Rain must stay out of a drone's navigation head while satellite signals come in. This cover closes the head from above. It sits on a round dish, 70 mm across, whose rim is the datum. In the rim lies an O-ring of 64 mm bore and 1.5 mm cord, in a groove 1.15 mm deep. Three 2.2 mm tapping screws come up through the dish at 29 mm radius, one toward the tail and the others 120° round, and stand 6 mm above the rim. The receiver inside is 50 mm across and rises 3 mm above the rim; a 25 mm square antenna on it rises to 7 mm. Sun, dust and handling are the only loads, and 60 are made a year.

Metal would block the signals, so the cover is nylon. Sintering PA12 needs no mould for 60 pieces, and paint closes the surface.

The wall is 1.6 mm at the foot and in the middle. Between them it swells to some 1.7 mm at the shoulder and thins to about 1.35 mm on the slope, 15 mm from the middle, which is still enough for sintered nylon that is only handled. It rises in a smooth crown to 23 mm, so that water runs off. The inside is 21.4 mm high in the middle, some 14 mm above the antenna.

A 1.6 mm wall alone would miss nearly all of the O-ring, which lies further in. An inner rim therefore widens the foot to cover the ring from 62 mm diameter outward. With the cover down on the dish, the cord is pressed from 1.5 to 1.15 mm.

Three 7 mm bosses, grown into the wall, take the screws from below, so no hole pierces the outside. Their pilot holes are 1.7 mm wide and 7 mm deep, 1 mm deeper than the screws reach. At 29 mm radius the bosses pass the receiver's edge by 0.5 mm.

The part in CadQuery (millimetres):

```python
"""Navigation dome."""

import cadquery as cq

WALL = 1.6
NAV_HEAD_D = 70
DOME_H = 23
NAV_SCREW_R = 29
DOME_RING = 64


def dome(inset=0):
    r, h = NAV_HEAD_D / 2 - inset, DOME_H - inset
    return (
        cq.Workplane("XZ")
        .lineTo(r, 0)
        .spline(
            [(r - 3, 8 - inset / 2), (20, 15.5 - inset), (9, h - 1.5), (0, h)],
            tangents=[(0, 1), (-1, 0)],
            includeCurrent=True,
        )
        .close()
        .revolve(360, (0, 0, 0), (0, 1, 0))
    )


nav_screws = cq.Workplane("XY").polarArray(NAV_SCREW_R, 90, 360, 3, rotate=False)

# the rim that presses the O-ring
rim = (
    cq.Workplane("XY")
    .circle((NAV_HEAD_D - WALL) / 2)
    .circle((DOME_RING - 2) / 2)
    .extrude(WALL)
)

bosses = nav_screws.circle(3.5).extrude(DOME_H).intersect(dome(WALL / 2))
screw_holes = nav_screws.circle(0.85).extrude(7)

result = dome().cut(dome(WALL)).union(rim).union(bosses).cut(screw_holes)
```
